- Purpose: keep the upright side plate of a small wooden frame square to its two decks. There is one piece at each of the frame's four corners, so 1,600 a year.
- Datum: the side plate's inner face, and the frame's underside.
- Side plate: 3 mm thick, with notches through its edge centred at heights 14.5 mm (6.6 long) and 41.5 mm (5.2 long).
- Lower deck: a tab 3 mm thick at height 0 to 3, from 13.8 to 20 mm out from the side plate.
- Upper deck: the same tab at height 23.5 to 26.5. It needs support from below.
- A box swings above; stay below 60 mm.
- Load: 5 N sideways at the side plate's tip, 119 mm up, shared by two pieces.

A sideways push at the tip tries to fold the side plate at the upper deck. The brace therefore has to reach well above that deck: it is 44 mm high, with its upper tab at 41.5 mm.

Each piece takes half of 5 N × 94 mm, or 235 N mm. Over the 16.5 mm from deck to upper tab that is 14 N, little for a glued joint.

It is 3 mm plywood, laser cut. Below the upper deck it is 20 mm wide, with a step at the bottom for the lower deck's tab and a ledge at 23.5 mm on which the upper deck's tab rests. Above the ledge it narrows from 13.6 to 5 mm, following the bending moment. Just above the deck, 12.3 mm of width sees about 3 MPa.

Both tabs are 3 mm long, flush with the side plate's outer face.

The part in CadQuery (millimetres):

```python
"""Gusset."""

import cadquery as cq

T = 3
SHORT_TAB = 6.4
ARM_GAP = 116
DECK_GAP = 20.5
UPPER_Z = T + DECK_GAP
BAY_W = 76
GUSSET_H, GUSSET_TOP = 44, 5
GUSSET_W = (ARM_GAP - BAY_W) / 2
GUSSET_TABS = ((14.5, SHORT_TAB), (41.5, 5))  # height, length

step = GUSSET_W - SHORT_TAB
gusset = (
    cq.Workplane("XY")
    .polyline([(0, 0), (step, 0), (step, T), (GUSSET_W, T), (GUSSET_W, UPPER_Z), (step, UPPER_Z),
               (GUSSET_TOP, GUSSET_H), (0, GUSSET_H)])
    .close()
    .extrude(T)
)
for z, length in GUSSET_TABS:
    gusset = gusset.union(cq.Workplane("XY").moveTo(-T / 2, z).rect(T, length).extrude(T))

result = gusset
```
